The first gear of a miniature servo sits on its motor's shaft and drives a plastic wheel.

- Shaft: 0.8 mm across, ending 2.9 mm above the motor's front face, with a straight knurl 0.87 across from 1.1 to 2.6 mm. All heights are from that face.
- The motor's nose is 2.2 across and 0.3 high. A fixed hole of 3.0 mm surrounds the shaft from 0 to 1.05.
- The driven wheel: 33 teeth, module 0.15, 25 degree pressure angle, 5.08 mm over its tips, 3.2 mm away, from 1.74 to 2.54 high. It must turn at 10/33 of the motor's speed.
- 0.58 mN m at stall and 21,000 rpm free at 4.8 V. The drive gives the motor up to 5.4 V, which makes 0.65 mN m at stall.
- It must stay on without glue and be fitted by hand press.
- 500,000 a year.

The grip on the shaft settles the material. The bore is 0.79 mm and the knurl 0.87, so the plastic must stretch and let the ridges bite; nylon does that without cracking.

The speed asks for 10 teeth, 1.85 mm over the tips. Only about 0.21 mm of rim is left between roots and bore. The tooth force is small, 0.65 / 0.744 = 0.9 N, so strength isn't the difficulty; filling such fine teeth is. A plain hub, 2.2 mm across and 0.85 high, therefore sits at the motor's end. The injection moulding is gated into the hub's end, and the teeth fill through it.

Set 0.7 mm above the motor's face, the hub clears the nose by 0.4 mm and the surrounding hole by 0.4. It ends 0.19 mm below the driven wheel. The whole piece is 2.1 mm long, so it covers the knurl and the wheel's full width. A 0.1 mm lead-in starts it straight on the shaft.

The part in CadQuery (millimetres):

```python
"""Motor pinion. The hub's end lies on z = 0, 0.7 mm above the motor's front face; +z points away from the motor."""

import math
import cadquery as cq

LEAD_IN = 0.1
SHARED_CENTRES = 4.4  # of the last three meshes, which this part doesn't use; the first mesh is the pinion's
# Each mesh: module, centres, pinion, wheel, clearance (modules left under the mate's tip)
# Each toothing: teeth, shift, tip_d
MESHES = [
    (0.15, 3.2, (10, 0.2, 1.85), (33, -0.6, 5.08), 0.35),
    (0.15, 4.05, (11, 0.25, 2.0), (43, -0.46, 6.65), 0.3),
    (0.2, SHARED_CENTRES, (11, 0.2, 2.65), (33, -0.25, 6.85), 0.15),
    (0.25, SHARED_CENTRES, (10, 0.4, 3.15), (24, 0.2, 6.6), 0.15),
    (0.3, SHARED_CENTRES, (9, 0.25, 3.4), (20, -0.11, 6.5), 0.15),
]
PRESSURE_ANGLE = 25  # degrees
PRESS = 0.01
MOTOR_PINION_H = 2.1
PINION_HUB_D, PINION_HUB_H = 2.2, 0.85  # a plain hub, through which the fine teeth fill
MOTOR_SHAFT_D = 0.8


def polar(radius, degrees):
    return radius * math.cos(math.radians(degrees)), radius * math.sin(math.radians(degrees))


def root_radius(mesh, mate):
    module, centres, _, _, clearance = mesh
    _, _, mate_tip_d = mate
    return centres - mate_tip_d / 2 - clearance * module


def pinion_outline(mesh):
    """Involute spur teeth, the first on +x; each root is one arc, tangent to both flanks."""
    module, _, (teeth, shift, tip_d), wheel, _ = mesh
    alpha = math.radians(PRESSURE_ANGLE)
    base, tip, root = module * teeth / 2 * math.cos(alpha), tip_d / 2, root_radius(mesh, wheel)
    step = 360 / teeth

    def pressure(radius):
        return math.acos(min(base / radius, 1))

    def half(radius):
        """Half the angle that a tooth covers at that radius."""
        at_base = (math.pi / 2 + 2 * shift * math.tan(alpha)) / teeth + math.tan(alpha) - alpha
        return math.degrees(at_base - math.tan(pressure(radius)) + pressure(radius))

    def bottom(radius):
        """How deep the round root lies if it leaves the flanks at that radius."""
        gap = math.radians(step / 2 - half(radius))
        return radius * (math.cos(pressure(radius)) - math.sin(gap)) / math.cos(gap + pressure(radius))

    foot = min((root + k * module / 100 for k in range(100)), key=lambda radius: abs(bottom(radius) - root))
    start = max(base, foot)
    flank = [start + (tip - start) * (k / 4) ** 1.5 for k in range(5)]
    arcs = (flank[:3], flank[2:])

    outline = cq.Workplane("XY").moveTo(*polar(foot, -half(foot)))
    for k in range(teeth):
        at = k * step
        if foot < base:
            outline = outline.lineTo(*polar(base, at - half(base)))
        for _, middle, outer in arcs:
            outline = outline.threePointArc(polar(middle, at - half(middle)), polar(outer, at - half(outer)))
        outline = outline.lineTo(*polar(tip, at + half(tip)))
        for inner, middle, _ in reversed(arcs):
            outline = outline.threePointArc(polar(middle, at + half(middle)), polar(inner, at + half(inner)))
        if foot < base:
            outline = outline.lineTo(*polar(foot, at + half(foot)))
        outline = outline.threePointArc(polar(root, at + step / 2), polar(foot, at + step - half(foot)))
    return outline.close()


bore = (MOTOR_SHAFT_D - PRESS) / 2
hub = cq.Workplane("XY").circle(PINION_HUB_D / 2).extrude(PINION_HUB_H)
pinion = (
    pinion_outline(MESHES[0])
    .extrude(MOTOR_PINION_H)
    .union(hub)
    .cut(cq.Workplane("XY").circle(bore).extrude(MOTOR_PINION_H))
    .faces("<Z")
    .edges(cq.selectors.RadiusNthSelector(0))
    .chamfer(LEAD_IN)
)

result = pinion
```
